A breaker's position dial is turned by a twisted blade. This part rides with the racking nut and makes the blade turn as it passes along it.

Seen from the front, x runs right from the racking screw's axis and z up from the floor's underside. The fork mounts on the nut's flat rear face, which spans x ±15 and ends at z 37, with M3 threads at (±4,33.5). The M12 screw sticks out of that face at (0,22). The blade's axis is at (−45,22). The blade is 12 mm wide and 2 thick, thinning outside its middle 8 mm, and lies level where the fork meets it.

The nut travels 36.6 mm rearward. The blade twists 52° in the first 27.5 mm and 52° in the rest. Only the dial's friction resists. Above z 49 is the breaker.

Blade and nut are already in place when the fork is fitted, from above and then sideways. 20,000 a year, indoors.

With only a dial's friction to overcome, a flat blank of 1.5 mm DC01 is enough. It is pierced and blanked in one tool, tumbled so that no burr scrapes the blade, and zinc plated.

Thin sheet also suits the twist. At its steepest the blade turns 52/9.1 = 5.7° per mm, or 8.6° within the sheet's thickness, so its 2 mm section needs 2 + 8 sin 4.3° = 2.6 mm of height. The slot is 2.8, which leaves 0.1 mm above and below. A thicker fork would need a wider slot, and the dial would point less exactly.

The slot is open at its outer end and 14 mm deep. The fork can therefore be lowered beside the blade and slid onto it, with the rod already in its bearings.

The arm to the nut is 7.5 mm high and runs level with the nut's top. Its lower edge at z 29.5 passes 1.5 mm over the M12 screw. Two 3.4 mm holes take the M3 screws, so the fork can't turn.

The part in OpenSCAD (millimetres):

```openscad
// Indicator fork, drawn flat: X is the brief's x and Y its z. Z points to the front, and the face at Z = 1.5 lies on the nut.

$fn = 96;

SIDES = [-1, 1];
DRIVE_Z = 22;
DIAL_X = -45;
NUT_TOP = 37;
FORK_SCREWS = [for (s = SIDES) [s * 4, 33.5]];
THICKNESS = 1.5;
eps = 0.01;

function xy(c) = [c[0], c[1]];
function unit(v) = v / norm(v);

// The arc that rounds a square corner, from the side of a to the side of b.
function arc(a, corner, b) =
    let (
        p = xy(corner),
        r = corner[2],
        u = unit(xy(a) - p),
        v = unit(xy(b) - p),
        centre = p + r * (u + v),
        steps = $fn / 4
    )
    [for (i = [0 : steps])
        let (t = 90 * i / steps)
        centre - r * (v * cos(t) + u * sin(t))];

// A polygon with square corners; a corner's third number is its radius.
module outline(corners) {
    n = len(corners);
    polygon([
        for (i = [0 : n - 1])
            each arc(corners[(i + n - 1) % n], corners[i], corners[(i + 1) % n])
    ]);
}

module rect(u0, u1, v0, v1) {
    translate([u0, v0]) square([u1 - u0, v1 - v0]);
}

module disc(centre, diameter) {
    translate(centre) circle(d = diameter);
}

module blank(thickness) {
    linear_extrude(height = thickness) children();
}

module pierce(thickness) {
    translate([0, 0, -eps])
        linear_extrude(height = thickness + 2 * eps) children();
}

difference() {
    blank(THICKNESS)
        outline([
            [8, NUT_TOP, 1],
            [DIAL_X - 7, NUT_TOP, 2],
            [DIAL_X - 7, 14, 2],
            [DIAL_X + 13, 14, 2],
            [DIAL_X + 13, 29.5, 2],
            [8, 29.5, 1]
        ]);
    pierce(THICKNESS) {
        rect(DIAL_X - 8, DIAL_X + 7, DRIVE_Z - 1.4, DRIVE_Z + 1.4);
        for (p = FORK_SCREWS) disc(p, 3.4);
    }
}
```
